Between two suspension links and a driven wheel of a 46 kg robot stands this part, which carries the wheel's axle. Datum is the midpoint between the link pivots, which lie 34 mm above and below it and run fore and aft. Each pivot has two flanged bushes, 8 mm outside and with 1 mm flanges, in a fork 50.2 mm wide. The axle turns in two sealed bearings of 17 x 30 x 7 mm, and the wheel hub bears on the outer one 40 mm outboard of the datum. A 25 mm axle collar and a 21 mm shaft yoke come in from inboard. The wheel's rim, 100 mm inside, begins 27 mm outboard. Its load acts 55 mm outboard: 113 N standing, and three times that over sills, among soil and splashes. 40 a year, for both sides.

The wheel hangs outboard of its pivots, so the bearings should stand far apart. I run a boss 40 mm outboard, into the rim, which puts their middles 37 mm apart. At 340 N the outer bearing then carries 340 x 55.25 / 37 = 508 N.

Both bearings share one 30 mm bore, machined from the outer face to a ledge, so they line up. Behind the ledge a 26 mm bore leaves 0.5 mm round the axle's collar and keeps most soil out.

The body is 48 mm wide. With two bush flanges that makes 50 mm in the 50.2 mm fork. Its 8 mm pivot bores are reamed right through. The boss is 42 mm high, which leaves 6 mm above and below the bearings.

It is milled from 6061-T6. Two M3 threads in the outer face take a bearing retainer. Turned half round about the vertical, the same piece serves the other side.

The model, in CadQuery:

```python
"""Rear upright."""

import cadquery as cq

LINK_SPACING = 68
PIVOT_W = 48
BUSH_D = 8
UPRIGHT_T, WHEEL_BEARING = 20, (17, 30, 7)
BEARING_LEDGE_D = 26
RETAINER_SCREW = 14.5
HUB_X = 40
TIGHT = 0.01
PITCH = {2: 0.4, 2.5: 0.45, 3: 0.5, 4: 0.7, 5: 0.8, 6: 1, 8: 1.25, 12: 1.75}
SIDES = (-1, 1)


def tapped(face, size, thread):
    """A tapped hole, drilled two pitches deeper than its thread."""
    pitch = PITCH[size]
    mouth, r = size / 2, round(size - pitch, 1 if size > 3 else 2) / 2
    depth = thread + 2 * pitch
    return (
        cq.Workplane("XY")
        .polyline([
            (face, 0),
            (face, mouth),
            (face - thread, mouth),
            (face - thread, r),
            (face - depth, r),
            (face - depth - 0.6 * r, 0),
        ])
        .close()
        .revolve(360, (0, 0, 0), (1, 0, 0))
    )


RETAINER_SCREWS = [(s * RETAINER_SCREW, s * RETAINER_SCREW) for s in SIDES]
BEARING_SEAT_FLOOR = -4
REAR_FACE = HUB_X
BOSS_H = 42


def bearing_seat(face):
    r, ledge = (WHEEL_BEARING[1] - TIGHT) / 2, BEARING_LEDGE_D / 2
    return (
        cq.Workplane("XY")
        .polyline([
            (-UPRIGHT_T / 2, 0),
            (-UPRIGHT_T / 2, ledge),
            (BEARING_SEAT_FLOOR, ledge),
            (BEARING_SEAT_FLOOR, r),
            (face - 0.4, r),
            (face, r + 0.4),
            (face, 0),
        ])
        .close()
        .revolve(360, (0, 0, 0), (1, 0, 0))
    )


top, r = LINK_SPACING / 2 + UPRIGHT_T / 2, UPRIGHT_T / 2
part = (
    cq.Workplane("XY")
    .box(UPRIGHT_T, PIVOT_W, 2 * top)
    .union(cq.Workplane("XY").box(REAR_FACE, PIVOT_W, BOSS_H, centered=(False, True, True)))
    .edges("|Y and (>Z or <Z)")
    .fillet(9)
    .edges(cq.selectors.BoxSelector((r - 1, -1, -BOSS_H / 2 - 1), (r + 1, 1, BOSS_H / 2 + 1)))
    .fillet(7.5)
    .cut(bearing_seat(REAR_FACE))
)

pivot_bores = (
    cq.Workplane("XZ", origin=(0, PIVOT_W / 2, 0))
    .pushPoints([(0, s * LINK_SPACING / 2) for s in SIDES])
    .circle(BUSH_D / 2)
    .extrude(PIVOT_W)
)
part = part.cut(pivot_bores)

for z, y in RETAINER_SCREWS:
    part = part.cut(tapped(REAR_FACE, 3, 7.5).translate((0, y, -z)))

result = part
```
